- **Job:** encloses the wiring between a robot base and its rear connector plate. An 86 x 50 mm circuit board stands inside.
- **Datum:** the base's rear face; heights from the underside of its foot, widths from its middle plane.
- **Base:** flat face from height 13 to 149, 122 mm wide at the bottom and 117 mm at the top, with an opening 88 wide x 104 high centred at 78. Four M4 threads at ±49.5, heights 39 and 125.
- **Connector plate:** 116 x 112 mm with 6 mm corners, centred at height 82, its inner face 60 mm behind the datum. Four M3 screws at ±51, heights 52 and 112.
- **Loads:** plugs pushed and pulled by hand, and the weight of an 18 mm cable.
- **Surroundings:** classroom, IP30, mains-voltage motor wiring inside, in full view.
- **Number:** 300 a year.

A four-sided shell, open at both ends and with screw posts inside, is natural moulding work, and flame-retardant PC-ABS suits the mains wiring. The core draws out along the box's length, so walls and posts taper that way.

The wall is 2.5 mm. At the plate the outline matches the plate's 116 x 112. Toward the base it grows by 0.7 mm all round for draft, and the underside drops from 26 to about 17 mm.

Four posts, 12 mm across at the base, stand over the M4 threads. Each has an 8 mm well for the screw's head, with a 3 mm floor. The wells open at the plate's end, so the plate hides the screws once it is on. The posts blend into the side walls with 1.25 mm rounds.

The plate comes off for service, so its screws go into heat-set M3 inserts in bosses on the side walls, not into bare plastic.

The part in CadQuery (millimetres):

```python
"""Connector box. The base's rear face is at x = -118, and the box runs back from it toward -x. z is the height over the foot's underside."""

import math
import cadquery as cq

MOULD_DRAFT = 0.6
WELL_FLOOR, WELL_PLAY = 3, 0.8  # the floor under a head; the play round a shank, for the moulding's shrinkage
INSERT_D, INSERT_DEPTH = 4, 6
BOX_FACE_X = -118
TAP_Y, TAP_Z = 49.5, (39, 125)  # the screws into the base
BOX_END_X, BOX_COVER_HALF, BOX_COVER_WALL = -178, 58, 2.5
BOX_COVER_Z = (18, 26, 138)  # underside at the base, underside at the plate, top
BOX_ENDS = list(zip((BOX_FACE_X, BOX_END_X), BOX_COVER_Z, (0.7, 0)))  # x, underside, and what the draft adds all round
BOX_WELL_D, BOX_POST_D, BOX_BLEND = 8, 12, BOX_COVER_WALL / 2  # the screws' wells and posts, and the round where a post or boss meets the wall
PLATE_Z = (BOX_COVER_Z[1] + BOX_COVER_Z[2]) / 2
BOX_INSERTS = [(y, PLATE_Z + z) for y in (-51, 51) for z in (-30, 30)]


def well_pin(height, screw, d):
    """The mould's pin that leaves a well for a screw."""
    shank = (screw + WELL_PLAY) / 2
    mouth = d / 2 + (height - WELL_FLOOR) * math.tan(math.radians(MOULD_DRAFT))
    return (
        cq.Workplane("XY")
        .polyline([(0, 0), (0, shank), (-WELL_FLOOR, shank), (-WELL_FLOOR, d / 2), (-height, mouth), (-height, 0)])
        .close()
        .revolve(360, (0, 0, 0), (1, 0, 0))
    )


def box_outline(x, low, draft):
    return (
        cq.Sketch()
        .rect(2 * (BOX_COVER_HALF + draft), BOX_COVER_Z[2] - low + 2 * draft)
        .vertices()
        .fillet(6 + draft)
        .reset()
        .moved(cq.Location((0, (low + BOX_COVER_Z[2]) / 2, x)))
    )


def box_inside(x, low, draft):
    """The room's section. Each screw's post stands on a side wall, and blends into it both ways."""
    inset = draft - BOX_COVER_WALL
    side, top, bottom, corner = BOX_COVER_HALF + inset, BOX_COVER_Z[2] + inset, low - inset, 6 + inset
    radius = BOX_POST_D / 2 + (BOX_FACE_X - x) * math.tan(math.radians(MOULD_DRAFT))
    blend = side - BOX_BLEND
    half = math.sqrt((radius + BOX_BLEND) ** 2 - (blend - TAP_Y) ** 2)
    # where the blend's arc runs into the post's
    share = radius / (radius + BOX_BLEND)
    touch_y, touch_z = TAP_Y + share * (blend - TAP_Y), share * half

    section = cq.Workplane("YZ", origin=(x, 0, 0)).moveTo(side, bottom + corner)
    # up the +y wall and over the top, then down the -y wall and along the bottom
    for way, heights, end in ((1, TAP_Z, top), (-1, TAP_Z[::-1], bottom)):
        for high in heights:
            section = (
                section.lineTo(way * side, high - way * half)
                .tangentArcPoint((way * touch_y, high - way * touch_z), relative=False)
                .tangentArcPoint((way * touch_y, high + way * touch_z), relative=False)
                .tangentArcPoint((way * side, high + way * half), relative=False)
            )
        section = (
            section.lineTo(way * side, end - way * corner)
            .tangentArcPoint((way * (side - corner), end), relative=False)
            .lineTo(-way * (side - corner), end)
            .tangentArcPoint((-way * side, end - way * corner), relative=False)
        )
    return section.close().val()


def connector_box_room():
    room = cq.Workplane(obj=cq.Solid.makeLoft([box_inside(*end) for end in BOX_ENDS], True))
    bosses = (
        cq.Sketch()
        .push([(y + math.copysign(2, y), z) for y, z in BOX_INSERTS])
        .rect(13, 9)
        .reset()
        .vertices()
        .fillet(3)
        .reset()
    )
    room = room.cut(cq.Workplane("YZ", origin=(BOX_END_X, 0, 0)).placeSketch(bosses).extrude(INSERT_DEPTH, taper=2))
    # the bosses' roots on the side walls
    return (
        room.edges()
        .filter(
            lambda e: abs(e.Center().y) > BOX_COVER_HALF - BOX_COVER_WALL + 0.01
            and e.Center().x < BOX_END_X + INSERT_DEPTH + 1
        )
        .fillet(BOX_BLEND)
    )


box = cq.Workplane("YZ").placeSketch(*[box_outline(*end) for end in BOX_ENDS]).loft()
box = box.cut(connector_box_room())

pin = well_pin(70, 4, BOX_WELL_D)
for y in (-TAP_Y, TAP_Y):
    for z in TAP_Z:
        box = box.cut(pin.translate((BOX_FACE_X, y, z)))

box = box.cut(
    cq.Workplane("YZ", origin=(BOX_END_X, 0, 0)).pushPoints(BOX_INSERTS).circle(INSERT_D / 2).extrude(INSERT_DEPTH)
)

result = box
```
